- The body that joins motor, bearing block and mounting bracket of an electric cylinder, and encloses the shaft coupling. Datum: the motor's mounting face.
- Motor: 80 mm square, pilot 70 mm across and 3 mm high, four M5 screws on a 90 mm circle, at the corners.
- Coupling: 40 mm across, turning, from 17 to 72 mm. The heads of its clamp screws sweep 41.2 mm.
- Bearing block: its face at 78 mm, with a centring recess 55 mm across and 6 mm deep. Four M6 screws stand in line with the motor's. A 4 mm dowel projects 5 mm, 33.75 mm from the axis toward the bracket's open side. A 48 mm retainer with screw heads reaches back to 73.6 mm.
- Bracket: a channel 80 mm wide inside, with four M10 screws a side at 26 and 56 mm, 22.5 mm either side of the axis.
- Loads: 4 kN axial, 370 N m bending at the block.
- 1,200 a year; light weight matters.

Everything here hangs on two centrings that must share one axis, so the part is turned from 80 mm square 6061 bar. The motor's pilot seat and the coupling room are cut in one chucking, and the spigot for the block is then held true to them.

The pilot seat is 3.5 mm deep, so the motor seats on its flange and not on its pilot. The 45 mm bore leaves 2.5 mm round the coupling's hubs and 1.9 mm round the heads of their clamp screws, and widens to 50 mm from 71 mm on, for the retainer. The spigot is 55 mm across and 4 mm long.

Two sides are faced to 79.6 mm so that the bracket slides over. The M10 threads are 21 mm deep, and their drill holes end about 2 mm short of the coupling room. A 4.2 mm hole takes the dowel, which only sets the angle. The part is anodised.

The part in CadQuery (millimetres):

```python
"""Housing."""

import math
import cadquery as cq

FIT = 0.05  # play of pilots and running fits, off the shaft
EDGE = 0.5  # lead-in of seats and broken edges
LEAD_IN = 1
PITCH = {3: 0.5, 4: 0.7, 5: 0.8, 6: 1, 10: 1.5, 16: 2}
FRAME, FRAME_R = 80, 7
PILOT_D = 70
MOTOR_PCD = 90
HOUSING_L, SPIGOT_D, SPIGOT_L = 78, 55, 4
CHEEK_PLAY = 0.2  # each side, for the bracket's powder and its folding; the screws draw the cheeks in
HOUSING_W = FRAME - 2 * CHEEK_PLAY
RECESS_L = 3.5  # for the motor's pilot
CAVITY_D, RETAINER_ROOM_D, RETAINER_ROOM_AT = 45, 50, 71
MOUNT_AT, MOUNT_ACROSS = (26, 56), 45  # M10, for the bracket
MOUNT_TAP, MOTOR_TAP, BLOCK_TAP = (21, 23.5), (12, 15), (13, 16)  # thread and drill depth
DOWEL_HOLE = 4.2
DOWEL_HOLE_L = 7
TUBE_D = 75
TUBE_BORE = 60
TUBE_PCD = (TUBE_D + TUBE_BORE) / 2


def tapped(body, plane, points, d, depths, way):
    """Blind threads and their core holes, along the plane's normal (way 1) or against it (-1)."""
    for diameter, depth in ((d, depths[0]), (d - PITCH[d], depths[1])):
        body = body.copyWorkplane(plane).pushPoints(points).circle(diameter / 2).cutBlind(way * depth)
    return body


def rims(body, *places):
    """The circular edges at each (diameter, height)."""
    return body.edges("%CIRCLE").filter(
        lambda e: any(abs(2 * e.radius() - d) < 0.005 and (e.arcCenter() - cq.Vector(0, 0, z)).Length < 0.005 for d, z in places)
    )


def polar(d, angles):
    return [(d / 2 * math.cos(math.radians(a)), d / 2 * math.sin(math.radians(a))) for a in angles]


MOTOR_HOLES = polar(MOTOR_PCD, (45, 135, 225, 315))  # the bearing block's screws stand in line with these
DOWEL_XY = (0, TUBE_PCD / 2)
MOUNT_HOLES = [(side * MOUNT_ACROSS / 2, at) for at in MOUNT_AT for side in (-1, 1)]

end = HOUSING_L + SPIGOT_L
bottom = cq.Workplane("XY")
top = cq.Workplane("XY", origin=(0, 0, HOUSING_L))

housing = (
    cq.Workplane("XY")
    .rect(FRAME, FRAME)
    .extrude(HOUSING_L)
    .edges("|Z")
    .fillet(FRAME_R)
    .intersect(cq.Workplane("XY").rect(HOUSING_W, FRAME + 1).extrude(HOUSING_L))
)
housing = housing.union(top.circle((SPIGOT_D - FIT) / 2).extrude(SPIGOT_L))
housing = housing.faces(">Z").workplane(origin=(0, 0, 0)).cboreHole(CAVITY_D, RETAINER_ROOM_D, end - RETAINER_ROOM_AT)
housing = housing.faces("<Z").workplane(origin=(0, 0, 0)).hole(PILOT_D, RECESS_L)
housing = rims(housing, (CAVITY_D, RECESS_L), (CAVITY_D, RETAINER_ROOM_AT)).chamfer(LEAD_IN)
housing = rims(housing, (PILOT_D, 0), (SPIGOT_D - FIT, end), (RETAINER_ROOM_D, end)).chamfer(EDGE)

housing = tapped(housing, bottom, MOTOR_HOLES, 5, MOTOR_TAP, 1)
housing = tapped(housing, top, MOTOR_HOLES, 6, BLOCK_TAP, -1)
housing = housing.copyWorkplane(top).pushPoints([DOWEL_XY]).circle(DOWEL_HOLE / 2).cutBlind(-DOWEL_HOLE_L)
for side in (-1, 1):
    cheek = cq.Workplane("YZ", origin=(side * HOUSING_W / 2, 0, 0))
    housing = tapped(housing, cheek, MOUNT_HOLES, 10, MOUNT_TAP, -side)

result = housing
```
